An outdoor breaker's steel box stands on a cross-arm. This plate closes the box's right end and is its foot there. Sizes in mm: x outward from the plate's outer face, y from the box's centre plane, z from the cross-arm.

- It meets a shell 225 wide outside, which widens between z 69 and 55 to 241; roof top at z 209.
- Two M10 studs at x 19, y ±92, with washers 28 across.
- Conductors pull the box's three poles forward with 500 N each at z 855. This end takes half.
- Outside, an electronics case at y 2: M3 screws from within at z 111 and 179, cable grommet with a 20 seat at z 91.
- A tag, with M3 screws from outside at y -10 and 30, z 52.
- Lugs of a carrying bail at y ±78, z 192.
- Rain and frost; IP54.
- 600 plates a year.

Overturning decides the foot. The pulls give 3 × 500 N × 855 / 184 = 7.0 kN, so 3.5 kN on the rear stud of this end.

Plate and foot are one piece of 4 mm S235, laser cut and folded, so no weld lies in the loaded corner. The washer's edge is 7 mm from the middle of the upright plate: 3.5 kN × 7 mm = 24 N m. Over a strip about 42 mm wide that is 220 MPa, just below the yield of 235; with the stud 2 mm farther out it is about 280, and the surface yields a little. In 2.5 mm sheet it would pass 500 MPa. The bend's inside radius of 4 mm leaves the washer 1 mm of flat to spare.

Slots of 14 x 18 mm let a stud stand 2 mm farther out, or 1 mm farther in before the washer meets the bend, and 4 mm off across the box. The outline follows the shell, flare included, for a weld along the shell's whole end. The case's screws pass through 3.4 mm holes; the tag's are tapped in the plate. Powder coat follows welding.

The part in build123d (millimetres):

```python
"""Right end plate."""

from functools import cache
from math import atan2, cos, degrees, dist, hypot, radians, sin
from build123d import *

def polar(centre, radius, angle):
    return (centre[0] + radius * cos(radians(angle)), centre[1] + radius * sin(radians(angle)))


def heading(start, end):
    return degrees(atan2(end[1] - start[1], end[0] - start[0]))


def swung(point, angle, pivot=(0, 0)):
    """Where a point of a lever lies when the lever stands at that angle on that pivot."""
    return polar(pivot, hypot(*point), heading((0, 0), point) + angle)


ZERO = (0, 0)
SIDES = (-1, 1)
CLEAR = {3: 3.4, 4: 4.5, 5: 5.5, 6: 6.6, 8: 9, 10: 11, 12: 13}
BOX_D = 225
BOX_H = 209
WALL = 2.5
END_T = 4
SKIRT_OUT = 8
SKIRT_TOP = 69
SKIRT_KNEE = 55
REAR = BOX_D / 2
FOOT_W = 36
FOOT_SLOT = (18, 14)
FOOT_BOLT_OUT = 19
FOOT_BOLT_Y = 92
CASE_AT = (2, 139)
CASE_WIRE_HOLE = (0, -48)
TRAY_SCREWS = [(0, -28), (0, 40)]
GROMMET_D = 20
END_TAG_AT = (10, 52)
END_TAG_PITCH = 40


def outline(points, plane=Plane.XY):
    """A polygon; a third number in a point rounds that corner, or chamfers it if negative."""
    with BuildSketch() as sketch:
        turning = sum(a[0] * b[1] - a[1] * b[0] for a, b in zip(points, [*points[1:], points[0]]))
        Polygon(*[p[:2] for p in points][::1 if turning > 0 else -1], align=None)
        for edge in sorted({p[2] for p in points if p[2:]} - {0}):
            eased = [v for v in sketch.vertices() if any(p[2:] == (edge,) and dist(p[:2], (v.X, v.Y)) < 1e-4 for p in points)]
            fillet(eased, edge) if edge > 0 else chamfer(eased, -edge)
    return plane * sketch.sketch


def folded(line, t, plane, radius=None):
    """The section of sheet bent along that middle line, with an inside radius of one thickness."""
    radius, ways = radius or t, [heading(a, b) for a, b in zip(line, line[1:])]
    faces = {s: [] for s in SIDES}
    for point, before, after in zip(line, [ways[0], *ways], [*ways, ways[-1]]):
        turn = (after - before + 180) % 360 - 180
        for s in SIDES:
            corner = polar(point, s * t / 2 / cos(radians(turn / 2)), before + turn / 2 + 90)
            faces[s].append((*corner, radius if s * turn > 0 else radius + t) if abs(turn) > 1e-6 else corner)
    return outline(faces[1] + faces[-1][::-1], plane)


def circles(d, places=(ZERO,), plane=Plane.XY):
    with BuildSketch() as sketch:
        with Locations(*places):
            Circle(d / 2)
    return plane * sketch.sketch


THROUGH = dict(amount=1200, both=True, mode=Mode.SUBTRACT)
CUT = dict(mode=Mode.SUBTRACT)
END_TAG_SCREWS = [polar(END_TAG_AT, s * END_TAG_PITCH / 2, 0) for s in SIDES]


@cache
def end_plate_blank():
    """An end plate with its foot toward +x; its outer face is x = 0."""
    half = [(REAR + SKIRT_OUT, 0), (REAR + SKIRT_OUT, SKIRT_KNEE), (REAR, SKIRT_TOP), (REAR, BOX_H, 2 * WALL)]
    with BuildPart() as plate:
        extrude(folded([(-END_T / 2, BOX_H), (-END_T / 2, END_T / 2), (FOOT_W, END_T / 2)], END_T, Plane.XZ), BOX_D, both=True)
        extrude(outline(half + [(-p[0], *p[1:]) for p in half[::-1]], Plane.YZ), FOOT_W, both=True, mode=Mode.INTERSECT)
        fillet(plate.edges().filter_by(Axis.Z).group_by(Axis.X)[-1], 10)
        with BuildSketch():
            with Locations(*[(FOOT_BOLT_OUT, s * FOOT_BOLT_Y) for s in SIDES]):
                SlotOverall(*FOOT_SLOT, rotation=90)
        extrude(amount=END_T, **CUT)
    return plate.part


with BuildPart() as plate:
    add(end_plate_blank())
    extrude(circles(3, END_TAG_SCREWS, Plane.YZ), **THROUGH)
    extrude(circles(CLEAR[3], [swung(p, 0, CASE_AT) for p in TRAY_SCREWS], Plane.YZ), **THROUGH)
    extrude(circles(GROMMET_D, [swung(CASE_WIRE_HOLE, 0, CASE_AT)], Plane.YZ), **THROUGH)

result = plate.part
```
